Half a housing round a driven rubber track; the other half carries the gearbox. Millimetres: x along the track from the middle axle, y off the glass, z along the axles. The halves meet at z 0; this one lies below.

- Pins of 4 at x 0 and -42.8, y 20.5, end at z -10; their wheel hubs end at -6.4.
- A bush at x 42.8, 7.2 across, spans z -4.6 to -10.1, with a 9.2 x 1.5 flange.
- Wheel flanges, 36.4 across, reach z -9.1. The track's outer radius is 20.5 and its teeth are 1.2 high; they must not jump.
- The other half has a tongue 1.2 high, and screw bosses at (21.4, 29.8) and (-21.4, 11.2).
- Chassis: a foam seal at y 5.8, 4 wide round an opening of 128 x 19.2 about x 0, z 0; bosses at y 16, at x ±71.6, z -5.5 and x -28, z -16.8.
- All screws are 2.9 x 9.5, with heads 5.5 across.
- Wires cross at y 47.
- Suction 2.9 kPa, track pull 43 N, water. 60,000 a year.

Everything in this half opens toward z 0 or straight out of its back, so a plain two-part mould makes it. PC-ABS is tougher than ABS for the axle seats.

The well clears the wheel flanges by 0.5 mm. Round the track it leaves about 1 mm, less than a tooth's height, so the belt can't climb off its sprocket. The pins stand in blind seats that close them in without clips. The bush is pressed into a seat 0.08 mm smaller.

Two screw wells pass between the wheels with about 0.7 mm to spare. They let short screws reach a 2 mm web near the joint. A groove takes the other half's tongue.

A flat sole presses the foam seal. The ears at x ±71.6 have notches open toward the joint, which need no side cores. A forked lug at x -28 holds the chassis floor up between them, against the suction. Two hooks above the well keep the wires below y 49.

CAD program (FreeCAD, mm):

```python
"""Track cover."""

import math
import FreeCAD as App
import Part
from FreeCAD import Vector

WALL, RIB, DRAFT, RIB_DRAFT = 2.2, 1.4, 1.5, 0.5
CLEAR = 3.2
HEAD_ROOM = 6.4
SEAT_GRIP = 2.9
SLIP = 0.1
TRACK_W = 15
TRACK_PLAY = 1.2
AXLE_Z = 20.5
PITCH = 5
TRACK_TEETH = 56
SPROCKET_TEETH = 22
TRACK_RUN, TRACK_STRETCH = (TRACK_TEETH - SPROCKET_TEETH) * PITCH / 2, 0.6  # less the axles' play, it tensions the cords with 23 N
WHEELBASE = TRACK_RUN + TRACK_STRETCH
FLANGE_T = 1
FLANGE_Z = (TRACK_W + TRACK_PLAY) / 2
DRIVE_AT, MIDDLE_AT, IDLER_AT = (WHEELBASE / 2, AXLE_Z), (0, AXLE_Z), (-WHEELBASE / 2, AXLE_Z)
WELL_R = AXLE_Z + 1
WELL_HALF = FLANGE_Z + FLANGE_T + 0.5
PLATE_T = 2
PLATE_Z = WELL_HALF + PLATE_T
RIM_Z = PLATE_Z + 2
GASKET_W = 4
SOLE_Z = 5.8
SOLE_T = 2
WELL_L, WELL_DRAFT = TRACK_RUN + 2 * WELL_R, 1
EAR_X, EAR_Z, EAR_T, EAR_SCREW = 71.6, 16, 2.5, 5.5
TIE_X = -28
TIE_SCREW = -16.8
HALF_SCREWS, SCREW_WEB = [(way * WHEELBASE / 4, AXLE_Z + way * 9.3) for way in (1, -1)], 2
HOOKS = (-15, 15)
HOOK_Z = 49
IDLER_HUB_HALF = 6.4
AXLE_D = 4
AXLE_L = 20
BUSH_D = 7.2
BUSH_FLANGE_T = 1.5
BUSH_L = 5.5
BUSH_Z = 4.6


def lean(height, draft):
    return abs(height) * math.tan(math.radians(draft))


def span(x0, x1, y0, y1, start, end, draft=0):
    """A block from one level to another; it narrows by the draft on the way."""
    x0, x1 = sorted((x0, x1))
    wires = []
    for z, d in sorted([(start, 0), (end, lean(end - start, draft))]):
        corners = [(x0 + d, y0 + d), (x1 - d, y0 + d), (x1 - d, y1 - d), (x0 + d, y1 - d), (x0 + d, y0 + d)]
        wires.append(Part.makePolygon([Vector(x, y, z) for x, y in corners]))
    return Part.makeLoft(wires, True, True)


def cone(places, z0, z1, d0, d1):
    (z0, d0), (z1, d1) = sorted([(z0, d0), (z1, d1)])
    if abs(d0 - d1) < 1e-7:
        return [Part.makeCylinder(d0 / 2, z1 - z0, Vector(x, y, z0)) for x, y in places]
    return [Part.makeCone(d0 / 2, d1 / 2, z1 - z0, Vector(x, y, z0)) for x, y in places]


def post(places, root, tip, d, draft=RIB_DRAFT):
    """Round posts that measure d at the tip."""
    return cone(places, root, tip, d + 2 * lean(tip - root, draft), d)


def bore(places, mouth, floor, d, draft=0, lead=0):
    """Cored holes that measure d at the mouth, with a lead-in chamfer."""
    holes = cone(places, mouth, floor, d, d - 2 * lean(floor - mouth, draft))
    if lead:
        holes += cone(places, mouth, mouth + math.copysign(2 * lead, floor - mouth), d + 2 * lead, d - 2 * lead)
    return holes


def seat(places, mouth, floor, d):
    """Seats for pins and bushes: parallel at the floor, drafted toward the mouth."""
    neck = floor + math.copysign(SEAT_GRIP, mouth - floor)
    return bore(places, neck, floor, d) + bore(places, mouth, neck, d + 2 * lean(mouth - neck, 1), 1, lead=0.3)


def well_wire(grow, bottom, z):
    """The outline of the track's well, open toward the glass."""
    radius = WELL_R + grow
    x, top = TRACK_RUN / 2, AXLE_Z + radius
    up = Vector(0, 0, 1)
    left, right = Vector(-x - radius, AXLE_Z, z), Vector(x + radius, AXLE_Z, z)
    low_left, low_right = Vector(-x - radius, bottom, z), Vector(x + radius, bottom, z)
    return Part.Wire([
        Part.makeLine(low_left, low_right),
        Part.makeLine(low_right, right),
        Part.makeCircle(radius, Vector(x, AXLE_Z, z), up, 0, 90),
        Part.makeLine(Vector(x, top, z), Vector(-x, top, z)),
        Part.makeCircle(radius, Vector(-x, AXLE_Z, z), up, 90, 180),
        Part.makeLine(left, low_left),
    ])


def well(grow, bottom, start, end, draft=0):
    levels = sorted([(start, 0), (end, lean(end - start, draft))])
    return Part.makeLoft([well_wire(grow - d, bottom + d, z) for z, d in levels], True, True)


def notch(x, screw, mouth):
    """A screw's notch through an ear or lug, drafted toward its mouth."""
    y, r = EAR_Z - 1, CLEAR / 2
    wide = r + lean(mouth - screw, 1)
    a, b = Vector(x - r, y, screw), Vector(x + r, y, screw)
    c, d = Vector(x + wide, y, mouth), Vector(x - wide, y, mouth)
    crown = Vector(x, y, screw - math.copysign(r, mouth - screw))
    outline = Part.Wire([Part.Arc(a, crown, b).toShape(), Part.makeLine(b, c), Part.makeLine(c, d), Part.makeLine(d, a)])
    return Part.Face(outline).extrude(Vector(0, EAR_T + 2, 0))


def half_shell(way):
    """What both halves of a track module share; way is 1 for the outer one and -1 for the inner one."""
    end, wheels, root = WELL_L / 2, [MIDDLE_AT, IDLER_AT], lean(PLATE_Z - EAR_SCREW, WELL_DRAFT)
    half = well(WALL, SOLE_Z, way * PLATE_Z, 0, WELL_DRAFT)
    for a in (1, -1):
        half = half.fuse([
            span(a * (end + 1), a * (end + GASKET_W), SOLE_Z, SOLE_Z + SOLE_T, way * PLATE_Z, 0, WELL_DRAFT),
            span(a * (end + 1), a * (EAR_X + 3.2), EAR_Z - root, EAR_Z + EAR_T + root, way * PLATE_Z, 0, WELL_DRAFT),
        ])
        # The two halves' notches make one slot, with a screw at each end
        half = half.cut(notch(a * EAR_X, way * EAR_SCREW, 0))
    half = half.fuse(span(-end - GASKET_W, end + GASKET_W, SOLE_Z, SOLE_Z + SOLE_T, way * PLATE_Z, way * RIM_Z))
    half = half.cut(well(0.1, 0, 0, way * WELL_HALF, WELL_DRAFT))
    half = half.fuse(
        post(wheels, way * WELL_HALF, way * (IDLER_HUB_HALF + 0.2), AXLE_D + 3.4, DRAFT)
        + post([DRIVE_AT], way * WELL_HALF, way * (BUSH_Z + BUSH_FLANGE_T), BUSH_D + 3.4, DRAFT)
    )
    for hole in (
        seat(wheels, way * (IDLER_HUB_HALF + 0.2), way * (AXLE_L / 2 + 0.1), AXLE_D + SLIP)
        + seat([DRIVE_AT], way * (BUSH_Z + BUSH_FLANGE_T), way * (BUSH_Z + BUSH_L + 0.1), BUSH_D - 0.08)
    ):
        half = half.cut(hole)
    return half.removeSplitter()


cover = half_shell(-1)
# The groove for the other half's tongue
cover = cover.cut(well(1.05 + 0.1, SOLE_Z + 0.9 - 0.1, 0, -1.35))
cover = cover.fuse(post(HALF_SCREWS, -WELL_HALF, 0, HEAD_ROOM + 2.4))
for hole in bore(HALF_SCREWS, -PLATE_Z, -SCREW_WEB, HEAD_ROOM, RIB_DRAFT) + bore(HALF_SCREWS, -SCREW_WEB, 0, CLEAR):
    cover = cover.cut(hole)
# A forked lug holds the chassis floor up between the ears
root = lean(TIE_SCREW + PLATE_Z, WELL_DRAFT)
lug = span(TIE_X - 3.5, TIE_X + 3.5, EAR_Z - root, EAR_Z + EAR_T + root, -PLATE_Z, TIE_SCREW - 3, WELL_DRAFT)
cover = cover.fuse(lug.cut(notch(TIE_X, TIE_SCREW, TIE_SCREW - 4)))
# Two hooks keep the leads down above the well
for x in HOOKS:
    cover = cover.fuse(span(x - 3, x + 3, AXLE_Z + WELL_R + 1, HOOK_Z + RIB, -PLATE_Z, -WELL_HALF))
    cover = cover.fuse(span(x - 3, x + 3, HOOK_Z, HOOK_Z + RIB, -WELL_HALF, -0.5, RIB_DRAFT))

result = cover.removeSplitter()
Part.show(result)
```
